This housing sits on a suction pipe and holds a spring-loaded relief flap. The datum is on the surface of the pipe, which is 40 mm outside and made of ASA. Axis u rises from there at 40 degrees to the pipe, and v is square to it, outward. The pipe's window is 28 mm wide and runs along the pipe from 3.9 to 36 mm past the datum; its near end is cut square to u, at u = 3.

- **Flap:** hinged at u = 31.5, v = 1.5 on a knurled pin, 3 × 40 mm, with a 6.8 mm knuckle. Its blade is 2.5 mm thick and 32.6 mm wide, reaches back to u = 8 and opens inward by 31 degrees. It must seal when shut. A rib on the hinge, 3 mm thick and 6.5 mm high, needs a stop. The tail is 38 mm wide and reaches u = 59.5.
- **Spring:** 8 mm across, at u = 54, pulling an anchor toward +v with up to 14 N. The anchor is 9.6 mm wide, with 2.3 mm pins out to 10 mm each side. It needs three settings, from v = −41 up in steps of 4.4 mm, changed by hand.

Sun and chlorinated water; 50,000 a year.

One moulding has to give the flap its seats and hold the spring's anchor, so that their distances don't depend on assembly. It is ASA, cemented to the pipe by a saddle that fits its round. The mould parts on the plane of symmetry, with a slide for the mouth and one for the passage and saddle.

The blade shuts from inside against a rim. The opening is 28.6 mm wide and starts at u = 10, so the rim laps the blade by 2 mm. The tail shuts on a sill behind the hinge. The knuckle lies in a trough, whose edges also stop the flap's rib.

The pin's holes are 2.94 mm, so its knurl bites.

Two rails, 3 mm thick and 10 mm apart at their top, carry the notches with the spring between them. The notches slope at 30 degrees, so that the spring draws the anchor to their closed ends. The gap's draft thins the rails to 2.57 mm at the lowest notch, where each pin bears with about 1.2 MPa (7 N over 2.57 × 2.3 mm).

CAD program (build123d, mm):

```python
"""Regulator port. A slanting side port with the flap's hinge and its two seats, and two notched rails for the spring; x is u, y is v."""

import math
from build123d import *

WALL = 2.5
FINE_DRAFT = 0.6
PIN_D = 3
PIN_SEAT_D = PIN_D - 0.06
PIPE_LENGTH = 160
PIPE_R = 20
PORT_ANGLE, PORT_X, PORT_U, PORT_HALF = 40, 42, (3, 30), 16.5
PORT_FOOT_Y = 9.5
FLAP_PIVOT = (31.5, 1.5)
FLAP_KNUCKLE_R = 3.4
FLAP_PIN_LENGTH = 40
FLAP_TIP_U, FLAP_PLAY, SEAT_LAP, SILL_U = 8, 0.2, 2, 38
SPRING_U, RAIL_U, RAIL_GAP, RAIL_THICK = 54, 58.5, 10, 3
NOTCHES, NOTCH_V, NOTCH_PITCH, NOTCH_WIDTH, NOTCH_ANGLE = 3, -41, 4.4, 2.6, 30


def sin(degrees):
    return math.sin(math.radians(degrees))


def cos(degrees):
    return math.cos(math.radians(degrees))


PORT = Plane((PORT_X, PIPE_R, 0), x_dir=(cos(PORT_ANGLE), sin(PORT_ANGLE), 0), z_dir=(0, 0, 1))  # x is u, y is v
NOTCH_WAY = Vector(cos(NOTCH_ANGLE), -sin(NOTCH_ANGLE))  # out of a notch, in (u, v)
PORT_FOOT = Plane(PORT.to_local_coords(Vector(PORT_X, PORT_FOOT_Y, 0)), z_dir=(sin(PORT_ANGLE), cos(PORT_ANGLE), 0))  # where the port's skirts end, in (u, v)


def outline(corners, plane=Plane.XY):
    """A closed sketch through corners (x, y) or (x, y, radius)."""
    anticlockwise = sum(a[0] * b[1] - a[1] * b[0] for a, b in zip(corners, [*corners[1:], corners[0]])) > 0
    with BuildSketch(plane) as sketch:
        Polygon(*[c[:2] for c in corners[::1 if anticlockwise else -1]], align=None)
        for x, y, radius in (c for c in corners if len(c) == 3):
            fillet(sketch.vertices().sort_by_distance((x, y, 0))[0], radius)
    return sketch.sketch


def oblong(x0, x1, y0, y1, plane=Plane.XY):
    return outline([(x0, y0), (x1, y0), (x1, y1), (x0, y1)], plane)


def drafted(sketch, half, angle=FINE_DRAFT):
    """A sketch drawn out to both sides, narrowing away from its plane."""
    with BuildPart() as part:
        extrude(sketch, half, both=True, taper=angle)
    return part.part


def port_room():
    """The side port's passage, up to the rim that the flap's blade shuts against from inside."""
    with BuildPart() as part:
        under_rim = oblong(*PORT_U, -PORT_HALF, PORT_HALF, Plane.XZ.offset(-FLAP_PIVOT[1] - WALL / 2))
        extrude(under_rim, 70, taper=-FINE_DRAFT)
    return part.part


def port_mouth():
    """The opening in the rim, the trough in which the flap hinges, and the room above the sill that its tail shuts on."""
    (u, v), trough = FLAP_PIVOT, FLAP_KNUCKLE_R + 0.3
    under, half = Plane.XZ.offset(WALL / 2 - v), PORT_HALF - SEAT_LAP - FLAP_PLAY
    with BuildPart() as part:
        extrude(oblong(FLAP_TIP_U + SEAT_LAP, u, -half, half, under), -10, taper=-FINE_DRAFT)
        extrude(oblong(u - trough, u + trough, -PORT_HALF, PORT_HALF, Plane.XZ.offset(trough - v)), -12, taper=-FINE_DRAFT)
        extrude(oblong(u, SILL_U + 1, -PORT_HALF, PORT_HALF, under), -10, taper=-FINE_DRAFT)
        extrude(oblong(u + trough + 0.6, SILL_U + 1, -PORT_HALF - 4, PORT_HALF + 4, under), -10, taper=-FINE_DRAFT)
    return part.part


def rail_gap():
    """The room between the rails, in which the spring lies."""
    with BuildPart() as part:
        extrude(oblong(PORT_U[1] + 1.5, RAIL_U + 5, -RAIL_GAP / 2, RAIL_GAP / 2, Plane.XZ), 70, taper=-FINE_DRAFT)
    return part.part


def port_saddle():
    """The pipe, as it lies under the port."""
    with BuildPart() as part:
        with Locations(PORT.location.inverse()):
            Cylinder(PIPE_R, 3 * PIPE_LENGTH, rotation=(0, 90, 0))
    return part.part


(u, v), near, far = FLAP_PIVOT, PORT_U[0] - WALL, PORT_U[1] + WALL
top, sill, floor, cheek = v + 1.5 * WALL, v - WALL / 2, v - FLAP_KNUCKLE_R - 0.3 - WALL, u + FLAP_KNUCKLE_R + 1.4
with BuildPart() as rails:
    with BuildSketch():
        add(outline([(PORT_U[1] + 2, sill - 0.5), (RAIL_U, sill - 0.5), (RAIL_U, -RAIL_U - 4), (PORT_U[1] + 2, -PORT_U[1] - 5)]))
        for k in range(NOTCHES):
            end = Vector(SPRING_U, NOTCH_V + k * NOTCH_PITCH)
            SlotCenterPoint(end + NOTCH_WAY * 4, end, NOTCH_WIDTH, mode=Mode.SUBTRACT)
    extrude(amount=RAIL_GAP / 2 + RAIL_THICK, both=True)
    add(rail_gap(), mode=Mode.SUBTRACT)
side = [(near, top, 1), (cheek, top, 4), (cheek, sill + 0.6), (SILL_U, sill + 0.6), (SILL_U, floor + 2), (SILL_U - 2.5, floor), (far + 0.6, floor), (far, -far - 18), (near, -18)]
with BuildPart() as port:
    add(drafted(outline(side), PORT_HALF + WALL))
    add(rails.part)
    for room in (port_room(), port_mouth(), port_saddle()):
        add(room, mode=Mode.SUBTRACT)
    split(bisect_by=PORT_FOOT)
    with Locations((u, v)):
        Cylinder(PIN_SEAT_D / 2, 2 * FLAP_PIN_LENGTH, mode=Mode.SUBTRACT)

result = port.part
```
